A toy robot stands on its heels and on two toes, which fold away under the tail when it becomes a car. One design serves both feet, so 200,000 are needed a year.

Datum: middle of the hinge axis; x across, y towards the tip, z up.

- The foot's walls are 17.8 mm apart. A 2 mm steel pin runs right across on the x axis, fixed in the foot.
- The toe swings from 33° below the line of the sole to folded, at 180° and a little beyond.
- Folded, it has 40 mm of length, 6.5 mm towards the shin above it and 5.5 mm towards the road.
- The tip should reach about 30 mm from the axis, for balance.
- Worst load: the whole toy, 2.5 N, on one tip. The toe must not give way.
- Floors indoors, and children's hands.

Standing on one tip asks for 2.5 × 0.03 = 0.075 N·m, and only friction can supply it. The toe therefore grips the pin at both ends, in two eyes about 4 mm long, bored 1.92 mm. I estimate 0.20 N·m when new and half of that later; this needs a test.

Between the eyes the barrel is relieved from below. The pin is then gripped far apart, and no thick lump is left to sink. The barrel is 7 mm in diameter and 17.6 mm long, about 0.1 mm clear of each wall.

The body reaches 30 mm, and its top slopes down to the tip. It is ABS, injection moulded and cored from below, so the hollow side is hidden when the robot stands. The top wall is 1.8 mm. Side pins form the eyes. The toe is the same on both sides of its middle, so one tool serves both feet.

The part in CadQuery (millimetres):

```python
"""Toe."""

import math
import cadquery as cq

FRAME_WALL = 1.8
DRAFT = 1
FRICTION = 0.08
LEAD_IN = 0.3
PIN = 2
EYE_HOLE = PIN - FRICTION
SHIN_BOSS_X = 8.8
TOE_EYE = 3.4
TOE_RELIEF = [(-4.8, -1.7), (4.8, -1.7), (4.8, 6), (-4.8, 6)]  # leaves the pin two short eyes
TOE_HALF = [(7.2, 0), (7.8, 13), (6.8, 22), (5.2, 23), (3.8, 30)]
TOE_SIDE = [(-1, -TOE_EYE), (31, -TOE_EYE), (31, -0.3), (22, TOE_EYE), (-1, TOE_EYE)]
TOE_RIDGE = [(0.7, 8), (1.9, 8), (1.9, 9), (4.4, 9.6), (4.4, 10.8), (1.9, 10.4), (1.9, 12.6), (5, 13.2), (5, 14.4), (1.9, 14), (1.9, 16.2), (4, 16.8), (4, 18), (1.9, 17.6), (1.9, 20.5), (0.7, 20.5)]


def mirrored(half):
    """A whole outline from its half."""
    return [*half, *((-x, y) for x, y in reversed(half))]


def shifted(points, du, dv):
    return [(u + du, v + dv) for u, v in points]


def outline(points, height, inset):
    """A counterclockwise outline at a height, set in all round by inset."""
    spots = [cq.Vector(x, y, height) for x, y in points]
    corners = []
    for k, spot in enumerate(spots):
        come = (spot - spots[k - 1]).normalized()
        go = (spots[(k + 1) % len(spots)] - spot).normalized()
        corners.append(spot + cq.Vector(0, 0, 1).cross(come + go) * (inset / (1 + come.dot(go))))
    return cq.Wire.makePolygon(corners, close=True)


def slope(degrees):
    return math.tan(math.radians(degrees))


def stack(points, levels):
    """An outline lofted through levels (height, inset)."""
    return cq.Workplane(obj=cq.Solid.makeLoft([outline(points, *level) for level in levels], True))


def prism(points, start, end, draft=DRAFT):
    """An outline extruded from start to end, narrowing by the draft."""
    return stack(points, [(start, 0), (end, abs(end - start) * slope(draft))])


def slab(points, depth, edge):
    """An outline drafted both ways from its plane, with chamfered edges."""
    rise = depth * slope(DRAFT)
    return stack(points, [(-depth, rise + edge), (edge - depth, rise), (0, 0), (depth - edge, rise), (depth, rise + edge)])


def side_prism(points):
    """A side outline extruded across the whole width."""
    return cq.Workplane("YZ", origin=(-50, 0, 0)).polyline(points).close().extrude(100)


rod = (
    cq.Workplane("YZ", origin=(-SHIN_BOSS_X, 0, 0))
    .circle(TOE_EYE + 0.1)
    .extrude(2 * SHIN_BOSS_X)
)

ridge = (
    cq.Workplane("XY", origin=(0, 0, TOE_EYE - 0.3))
    .polyline(TOE_RIDGE)
    .close()
    .extrude(0.8)
)

cavity = prism(
    mirrored([(5, 4.6), (5.5, 13), (4.6, 21), (3, 22), (2, 27.4)]), -TOE_EYE - 0.5, 3
).intersect(side_prism(shifted(TOE_SIDE, 0, -FRAME_WALL)))

relief = prism(TOE_RELIEF, -TOE_EYE - 0.5, TOE_EYE - FRAME_WALL)

# A bore with a lead-in at its mouth, carried on outward
r = EYE_HOLE / 2
floor = TOE_RELIEF[1][0] - 1
bore = (
    cq.Workplane("XY")
    .polyline([
        (floor, 0),
        (floor, r),
        (SHIN_BOSS_X - LEAD_IN, r),
        (SHIN_BOSS_X, r + LEAD_IN),
        (SHIN_BOSS_X + 0.6, r + LEAD_IN),
        (SHIN_BOSS_X + 0.6, 0),
    ])
    .close()
    .revolve(360, (0, 0, 0), (1, 0, 0))
)

result = (
    slab(mirrored(TOE_HALF), TOE_EYE, 0.8)
    .intersect(side_prism(TOE_SIDE))
    .union(rod)
    .union(ridge)
    .union(ridge.mirror("YZ"))
    .cut(cavity)
    .cut(relief)
    .cut(bore)
    .cut(bore.mirror("YZ"))
)
```
